Part of a friction brake that holds a cart's arm at its shoulder. Springs pull the shaft, and your part turns with it and presses on a fixed lining with 2.7 kN. The brake holds 23 N m, and there must be no play when the arm reverses.

Datum: the shaft's shoulder, level with the lining's face. The lining is 68 mm outside and 48 mm inside. The shoulder is 29 mm across at its face. Beyond it the shaft is 25 mm with two flats 22 mm apart; its M25 x 1.5 thread runs from 5 to 15.5 mm out. A slotted nut, 7 mm high with a 32 mm face, is tightened to 60 N m. A 71 mm hole in a fixed plate surrounds the lining. It runs dry, indoors, for the life of the cart. Build rate is 40 a year.

Flats with any clearance would rattle at each reversal, so the torque must go through clamping. At 60 N m the nut pulls with about 60 / (0.2 x 0.025) = 12 kN. The lining takes 2.7 kN of that, which leaves 9.3 kN on the shoulder. At a friction of 0.15 on both faces, near 14 mm radius, that holds about 0.15 x 0.014 x (12,000 + 9,300) = 45 N m, nearly twice the brake's torque. The flats in the hole, with 0.4 mm of play, only set the plate's angle.

A flat disc is then enough, laser cut from 6 mm 304 sheet, which won't rust against the dry lining. It must be thicker than 5 mm, or the nut would run out of thread before it clamps, and at most 8.5 mm, so the nut is fully threaded.

At 68 mm across it covers the whole lining and clears the 71 mm hole. Bending at the nut's edge is about 60 MPa: 2.7 kN acting 13 mm further out.

The part in build123d (millimetres):

```python
"""Pressure plate. The M25 x 1.5 nut, at 60 N m, presses on it with 12 kN: 9.3 kN clamps it to the shaft's shoulder, and the lining takes the rest. That holds 45 N m, nearly twice the brake's torque, so it has no play; the flats only clock it."""

from build123d import *

UP = (Align.CENTER, Align.CENTER, Align.MIN)
LINING_D = 68
PLATE_T = 6
SHAFT_FLATS = 22
PLATE_PLAY = 0.4

with BuildPart() as plate:
    Cylinder(LINING_D / 2, PLATE_T, align=UP)
    with BuildSketch():
        Circle((25 + PLATE_PLAY) / 2)
        Rectangle(LINING_D, SHAFT_FLATS + PLATE_PLAY, mode=Mode.INTERSECT)
    extrude(amount=PLATE_T, mode=Mode.SUBTRACT)

result = plate.part
```
